This part hangs a printer's trolley on a ball-guide block that runs along a track. The other side of the trolley stands on wheels, whose height isn't exactly known until it is set down.

Sizes are from the middle of the block's mounting face, which is vertical.

- Block: face 34 high, four M4 threads on a 26 x 26 square, 5 deep.
- Trolley: a horizontal T-slot beam 40 high, centred 60 above, its face parallel to the block's and as far out as this part needs. It takes M8 screws with 16 mm washers along its middle. At one end it butts against a cross beam of the same height, whose face is 23 to the side of the block's middle.
- The trolley must be able to settle 1 mm up or down before it is fixed, without twisting the block.
- Load: 260 N vertically.
- Two a machine, 300 a year; indoor dust.

A flat plate between block and beam is enough, as both faces are parallel. It is laser-cut from 7.94 mm 6061, its small holes are drilled, and it is anodised.

Four 4.5 mm holes match the block. An M4 x 12 screw passes the plate and has 4 mm of thread in the block, which keeps it off the bottom of the 5 mm holes.

For the beam there are two upright slots, 9 wide and 11 high, 60 above the block's middle. They let an M8 screw move 1.5 mm either way, which covers the 1 mm. The wheels carry only the far side, so this side is held up, with the beam flat against the plate and the wheels on their track, while the screws are tightened. After that, friction under the two screws holds the 260 N.

The slots are 23 apart, so two 16 mm washers span 39 mm; the plate is 44 wide, which leaves 1 mm to the cross beam. It is 105 high, from 25 below the block's middle to the beam's top edge.

CAD program (CadQuery, mm):

```python
"""Guide plate, drawn lying flat: x along the track, y up, z from the block toward the beam. The origin is the middle of the block's mounting face."""

import cadquery as cq

PLATE_8 = 7.94
CLEAR = {3: 3.4, 4: 4.5, 5: 5.5, 6: 6.6, 8: 9.0, 10: 11.0}  # ISO 273 medium
BAR, RAIL_W, RAIL_H = 40, 30, 60  # T-slot profiles 4040 and 3060, slot 8
GUIDE_15 = dict(w=15, h=15, waist=11, pitch=60, screw=4, head=7.5, sink=5.3, top=28, gap=4.3, block_w=34, block_l=61.4, grid=26, deep=5)
CASTOR_H = 65
RAIL_Z = CASTOR_H + BAR + RAIL_H / 2
UPPER_SLOT = RAIL_Z + RAIL_W / 2
BASE_Z = 210  # middle of the trolley's beam, above the floor
BASE_TOP = BASE_Z + BAR / 2
GUIDE_PLATE_W = 44
GUIDE_PLATE_DROP = 25
GUIDE_PLATE_SCREWS = 23
LEVEL_SET = 1  # slots in the guide plates let the trolley settle on its wheels without twisting the blocks


def make_guide_plate():
    return (
        cq.Workplane("XY", origin=(0, -GUIDE_PLATE_DROP, 0))
        .box(GUIDE_PLATE_W, BASE_TOP - UPPER_SLOT + GUIDE_PLATE_DROP, PLATE_8, centered=(True, False, False))
        .edges("|Z")
        .fillet(3)
        .faces(">Z")
        .workplane(origin=(0, BASE_Z - UPPER_SLOT, 0))
        .rarray(GUIDE_PLATE_SCREWS, 1, 2, 1)
        .slot2D(2 * LEVEL_SET + CLEAR[8], CLEAR[8], 90)
        .cutThruAll()
        .faces(">Z")
        .workplane(origin=(0, 0, 0))
        .rarray(GUIDE_15["grid"], GUIDE_15["grid"], 2, 2)
        .hole(CLEAR[4])
    )


result = make_guide_plate()
```
